Tools are screwed to a robot's wrist through this part. Measure from the tool face toward the wrist.

On the tool's side it follows ISO 9409-1-50-4-M6: four M6 on a 50 mm circle, 31.5 mm recess, 63 mm outer pilot, 6 mm dowel hole on the same circle as the screws. Tool screws reach 10 mm in. The outer pilot is 6 mm high.

On the wrist's side an 84 mm core ends 12 mm from the tool face. It has eight M4 threads on a 75 mm circle, set 22.5° off the dowel's direction. Round the core, a gasket needs a flat face at 14 mm, out to 96 mm diameter.

The tool and its load weigh up to 25 kg, and the wrist can put 204 N m on the joint. Tools are changed now and then. Quantity: 500 a year.

The standard fixes the tool's side, so the work lies in passing the moment on within 14 mm. I turn the flange from 6061, so that pilot, recess and faces run true, then drill and anodise it.

At 204 N m an M6 is pulled with 4 × 204 / (4 × 0.05) = 4.1 kN. The threads go right through the 12 mm between tool face and core, so the screws' full 10 mm grips.

On the wrist's side a recess 84 mm across and 2 mm deep centres the flange on the core. Its floor bears on the core's end, and the rim round it presses the gasket.

The eight M4 sit outside the 63 mm pilot, where the flange is 6 mm thick. They are countersunk, so nothing stands in a tool's way, and they stay reachable from the tool's side. The outer edge has a 2 mm chamfer.

CAD program (CadQuery, mm):

```python
"""Tool flange. The tool face lies at z = -68, and z runs from there toward the wrist."""

import cadquery as cq

TOOL_LENGTH = 150  # J5 to the flange face
CLEARANCE = {2: 2.4, 3: 3.4, 4: 4.5, 5: 5.5, 6: 6.6, 8: 9, 12: 13.5}
SUNK_HEAD = 2.24  # ISO 10642, in diameters
SUNK_BY = 0.06  # head under the surface, in diameters
WRIST_SOCKET = dict(d=96)
WRIST_HOUSING = dict(neck_at=82)
FLANGE_FACE = WRIST_HOUSING["neck_at"] - TOOL_LENGTH
END = dict(floor=-46, light=8, spigot=84, spigot_end=-56, circle=75)
ISO_FLANGE = dict(pilot=63, high=6, recess=31.5, circle=50, screw=6, dowel=(6, 12))


def under(z):
    """A workplane at height z that faces the tool."""
    return cq.Workplane(cq.Plane(origin=(0, 0, z), xDir=(1, 0, 0), normal=(0, 0, -1)))


f, r, back = ISO_FLANGE, WRIST_SOCKET["d"] / 2, END["floor"] - END["light"]
step = FLANGE_FACE + f["high"]
recess_r, pilot_r, spigot_r = f["recess"] / 2, f["pilot"] / 2, END["spigot"] / 2

flange = (
    cq.Workplane("XZ")
    .polyline([
        (0, step),
        (recess_r, step),
        (recess_r, FLANGE_FACE + 0.5),
        (recess_r + 0.5, FLANGE_FACE),
        (pilot_r - 0.5, FLANGE_FACE),
        (pilot_r, FLANGE_FACE + 0.5),
        (pilot_r, step),
        (r - 2, step),
        (r, step + 2),
        (r, back - 0.5),
        (r - 0.5, back),
        (spigot_r + 0.3, back),
        (spigot_r, back - 0.3),
        (spigot_r, END["spigot_end"]),
        (0, END["spigot_end"]),
    ])
    .close()
    .revolve(360, (0, 0), (0, 1))
)

# countersunk screws to the wrist
flange = (
    flange.copyWorkplane(under(step))
    .polarArray(END["circle"] / 2, 22.5, 360, 8)
    .cskHole(CLEARANCE[4], round((SUNK_HEAD + 2 * SUNK_BY) * 4, 2), 90)
)

# threaded holes for the tool
flange = (
    flange.copyWorkplane(under(FLANGE_FACE))
    .polarArray(f["circle"] / 2, 45, 360, 4)
    .hole(f["screw"])
)

# reamed dowel hole, with its drill point
dowel_r, dowel_depth = (f["dowel"][0] + 0.01) / 2, f["dowel"][1] / 2 + 1
dowel_hole = (
    cq.Workplane("XZ", origin=(f["circle"] / 2, 0, FLANGE_FACE))
    .polyline([(0, 0), (dowel_r, 0), (dowel_r, dowel_depth), (0, dowel_depth + 0.6 * dowel_r)])
    .close()
    .revolve(360, (0, 0), (0, 1))
)

result = flange.cut(dowel_hole)
```
